Behind a cart's control drawer, cables need a floor to lie on, and a folding cable arm needs a base. Measure forward from the driven axle toward the drawer, sideways from the cart's centre plane, and up from the rail. Left and right are as seen by someone who stands at the drawer and looks in.

- The main beams' inner faces are at 640 left and right.
- Reducer and couplings turn or sit around the axle, at height 125. From 30 forward they stay within a radius of 80; behind that the reducer climbs toward its motor.
- The drawer's back, when shut, is 336 forward. The arm's bracket is screwed to it: 8 thick there, from height 156 up, then back over this part to 166 forward, its underside at 218. An aerial on the drawer's back, at height 135, reaches back to 236 forward.
- The arm's base, 8 thick, is welded on this part at height 208. Its two screws may come through at 130 left, 65 forward and at 75 left, 91.5 forward. The arm swings forward above the base.
- Four cable clips take M6 screws 260 forward, at 370, 424, 535.5 and 567.5 right. They are fitted from above.

Load: the cables, plus 200 N from a careless hand. One a cart, 60 a year.

The span is 1,280 and the load is light, so stiffness decides. I fold 3 mm S235 sheet, 250 wide, and weld it between the beams. It lies from 35 to 285 forward, 51 clear of the shut drawer and 43 clear of the bracket on it.

Each long edge has a 30 mm lip. Together they raise the section from 560 to about 32,000 mm⁴, with the Z shape's sideways give taken off, and 200 N in the middle then bends it about 1.3 mm.

The lips point opposite ways for a reason. The front one goes down, because the arm swings forward just above the surface and an upright edge would stop it. It ends at 178, about 39 above the aerial. The rear one goes up. Its edge is 35 from the axle, where the reducer's outline reaches 197 high; the sheet's underside at 205 clears that, but a lip pointing down would not.

Four 8.7 mm holes take M6 clinch nuts, so the clips screw in from above. Two 9 mm holes clear the ends of the screws in the arm's base.

CAD program (FreeCAD, mm):

```python
"""Cable shelf.

The origin is the middle of the sheet's underside, 160 forward of the driven axle and 205 above the rail.
X points right, Y backward and Z up. The constants' places along Y count from the cart's middle, with the axle at -1140.
"""

import FreeCAD as App
import Part
from FreeCAD import Vector
import math

X, Y, Z = Vector(1, 0, 0), Vector(0, 1, 0), Vector(0, 0, 1)
CLEARANCE = {3: 3.2, 4: 4.5, 6: 6.6, 10: 11, 8: 9, 12: 13.5, 16: 17.5}  # screw holes
WASHER = {4: (4.3, 9, 0.8), 8: (8.4, 16, 1.6), 10: (10.5, 20, 2), 16: (17, 30, 3)}
BEAM_IN = 640
POWER_D = 10
LOOM_D = 8
CHARGE_D = 12
SHELF_T, SHELF_R, SHELF_Y, SHELF_W, SHELF_LOW, SHELF_LIP = 3, 3, -1300, 250, 205, 30
SHELF_L, SHELF_TOP = 2 * BEAM_IN, SHELF_LOW + SHELF_T
SHELF_CLIP_Y = -1400
SHELF_CLIPS = [(POWER_D, 553, X), (POWER_D, 521, X), (LOOM_D, 410, X), (CHARGE_D, 385, -X)]  # where a cable is made fast, and the way to the clip's screw: battery, battery, alarm, charging
BUNDLE_D = 35
BUNDLE_R = 50
BUNDLE_X = -50
BUNDLE_Y = -1305
BUNDLE_TURN = -260
ARM_T = 8
ARM_ROOT_X = -130
ARM_FREE = 55
CLIP_INSET = 10
ARM_TOPS = [SHELF_TOP + ARM_T + k * (ARM_T + WASHER[8][2]) for k in range(3)]  # base; rear arm and the drawer's bracket; front arm
BACK_Y = BUNDLE_Y + 2 * BUNDLE_R
ROOT = (ARM_ROOT_X, BACK_Y)
ARM_CLIPS = [  # place, height of the plate and the way to the screw: one on the bracket, two on each arm, one on the base
    (BUNDLE_X, BUNDLE_Y - BUNDLE_R - CLIP_INSET, ARM_TOPS[1], X),
    *((x, BUNDLE_Y, ARM_TOPS[2], Y) for x in (BUNDLE_X - BUNDLE_R - CLIP_INSET, BUNDLE_TURN + CLIP_INSET)),
    *((x, BACK_Y, ARM_TOPS[1], -Y) for x in (BUNDLE_TURN + CLIP_INSET, ARM_ROOT_X - ARM_FREE)),
    (ARM_ROOT_X + ARM_FREE, BACK_Y, ARM_TOPS[0], -Y),
]
CLINCH = {4: (5.4, 7.9, 2), 6: (8.7, 11, 4)}


def clip_reach(cable):
    """From the axis of the cable to the screw of its P-clip."""
    return max(12 + cable / 4, 9 + cable / 2)


def folded(corners, thickness, radius):
    """The section of a folded sheet; the corners run anticlockwise along its outer face."""
    start, corner, end = [Vector(0, y, z) for y, z in corners]
    along = (corner - start).normalize()
    turned = (end - corner).normalize()  # square to the first leg
    centre = corner + (turned - along) * (radius + thickness)

    def bend(r):
        return centre - turned * r, centre + (along - turned) * (r / math.sqrt(2)), centre + along * r

    outer, inner = bend(radius + thickness), bend(radius)
    inner_start, inner_end = start + turned * thickness, end - along * thickness
    outline = [
        Part.LineSegment(start, outer[0]),
        Part.Arc(*outer),
        Part.LineSegment(outer[2], end),
        Part.LineSegment(end, inner_end),
        Part.LineSegment(inner_end, inner[2]),
        Part.Arc(*inner),
        Part.LineSegment(inner[0], inner_start),
        Part.LineSegment(inner_start, start),
    ]
    return Part.Face(Part.Wire([line.toShape() for line in outline]))


def hole(x, y, diameter):
    return Part.makeCylinder(diameter / 2, SHELF_T + 2, Vector(x, y, -1))


SHELF_NUTS = [(x + clip_reach(d) * way.x, SHELF_CLIP_Y - SHELF_Y) for d, x, way in SHELF_CLIPS]
ARM_SCREWS = [(x + clip_reach(BUNDLE_D) * way.x, y + clip_reach(BUNDLE_D) * way.y) for x, y, _, way in ARM_CLIPS]
SHELF_HOLES = [(x, y - SHELF_Y) for x, y in (ROOT, ARM_SCREWS[5])]  # clear the screws in the arm's base

half = SHELF_W / 2
front = folded([(0, SHELF_T), (-half, SHELF_T), (-half, SHELF_T - SHELF_LIP)], SHELF_T, SHELF_R).extrude(X * SHELF_L)
back = folded([(0, 0), (half, 0), (half, SHELF_LIP)], SHELF_T, SHELF_R).extrude(X * SHELF_L)
shelf = front.fuse(back).removeSplitter().translated(X * (-SHELF_L / 2))

holes = [hole(x, y, CLINCH[6][0]) for x, y in SHELF_NUTS]
holes += [hole(x, y, CLEARANCE[8]) for x, y in SHELF_HOLES]
shelf = shelf.cut(holes)

result = shelf
Part.show(result)
```
